- Closes the back and sides of a machine's column, from the deck up to a seam 625 higher. Datum: the deck and the column's back face, on its centreline.
- Column 250 wide. The sides end 205 ahead of the back, where a rubber lip for 1.5 mm sheet clips on.
- Tapped M5 ribs inside, at heights 20 and 605, 40 and 183 ahead of the back.
- On the back: hose-guide screws M6 at ±103, height 605; console screws M5 at ±90, height 570; four M4 press-in standoffs for about 3 kg of switchgear at ±100, heights 122 and 438.
- Cable glands M12 at +100, heights 65 and 92, and at −100, height 65.
- Powder dust outside; 100 a year.

One folded sheet gives the back and both sides with no seam for powder to enter. I use 1.5 mm DC01, which also fits the rubber lip's clip. It's cut flat by laser with every hole in it, then bent twice to a U, 250 wide and 205 deep, with 3 mm inner radii.

The ribs inside take the hose guides' and console's loads, so the sheet only needs clearance holes: 5.5 for M5 and 6.6 for M6. The switchgear hangs on the sheet itself, by standoffs pressed into 7.1 mm holes, since 3 kg spread over four points is little. The glands get 12.2 mm holes.

Powder coating follows bending.

The part in FreeCAD (millimetres):

```python
"""Lower shell."""

import FreeCAD as App
import Part
from FreeCAD import Vector

SHEET, FOLD = 1.5, 3  # covers: thickness, inner bend radius
CLEAR = {3: 3.4, 4: 4.5, 5: 5.5, 6: 6.6, 8: 9, 10: 11, 12: 13.5}  # ISO 273 medium
STANDOFF_HOLE = {3: 4.2, 4: 7.1}
SIDES = (1, -1)
DECK_Z = 420
COLUMN_W = 250
COLUMN_BACK = 275
COLUMN_X = COLUMN_W / 2
YOKE_Y = 60
YOKE_T = 6
SLOT_W = 14
SLOT = (YOKE_Y + (YOKE_T - SLOT_W) / 2, YOKE_Y + (YOKE_T + SLOT_W) / 2)
SEAM_Z = 1045
SHELL_SCREW_Y = (92, 235)
RIB_H = 40
FOOT_RIB_Z = DECK_Z + RIB_H / 2
GUIDE_SCREW_X = 103
GUIDE_POST_Z = (1025, 2065)
CONSOLE_SCREW = (90, 990)
SENSOR_GLANDS = ((100, 485), (100, 512), (-100, 485))
SENSOR_GLAND_HOLE = 12.2
GEAR_PLATE_Z = 700
GEAR_HOLES = (100, 158)
THROUGH = 3000


def holes(axis, d, spots):
    """Drills through everything; spots are (y, z) along x and (x, z) along y."""
    if axis == "x":
        return [Part.makeCylinder(d / 2, 2 * THROUGH, Vector(-THROUGH, y, z), Vector(1, 0, 0)) for y, z in spots]
    return [Part.makeCylinder(d / 2, 2 * THROUGH, Vector(x, -THROUGH, z), Vector(0, 1, 0)) for x, z in spots]


def grid(u, v, centre=(0, 0)):
    return [(centre[0] + a * u, centre[1] + b * v) for a in SIDES for b in SIDES]


def shifted(spots, u, v):
    return [(a - u, b - v) for a, b in spots]


def shell_screws(*levels):
    return [(y, z) for z in levels for y in SHELL_SCREW_Y]


CONSOLE_SCREWS = [(side * CONSOLE_SCREW[0], CONSOLE_SCREW[1]) for side in SIDES]
GEAR_SCREWS = grid(*GEAR_HOLES, (0, GEAR_PLATE_Z))
LOWER_LEVELS = (FOOT_RIB_Z, GUIDE_POST_Z[0])


def block(half, back, front, height, radius):
    """A box with its two upright back edges rounded."""
    box = Part.makeBox(2 * half, back - front, height, Vector(-half, front, 0))
    edges = [
        e for e in box.Edges
        if abs(e.CenterOfMass.y - back) < 1e-6 and abs(e.CenterOfMass.z - height / 2) < 1e-6
    ]
    return box.makeFillet(radius, edges)


def channel(half, back, front, height, thickness, radius):
    outer = block(half, back, front, height, radius + thickness)
    inner = block(half - thickness, back - thickness, front, height, radius)
    return outer.cut(inner)


shell = channel(COLUMN_X, 0, SLOT[1] - COLUMN_BACK, SEAM_Z - DECK_Z, SHEET, FOLD)
drills = holes("x", CLEAR[5], shifted(shell_screws(*LOWER_LEVELS), COLUMN_BACK, DECK_Z))
drills += holes("y", CLEAR[6], [(side * GUIDE_SCREW_X, GUIDE_POST_Z[0] - DECK_Z) for side in SIDES])
drills += holes("y", CLEAR[5], shifted(CONSOLE_SCREWS, 0, DECK_Z))
drills += holes("y", STANDOFF_HOLE[4], shifted(GEAR_SCREWS, 0, DECK_Z))
drills += holes("y", SENSOR_GLAND_HOLE, shifted(SENSOR_GLANDS, 0, DECK_Z))
for drill in drills:
    shell = shell.cut(drill)

result = shell
Part.show(result)
```
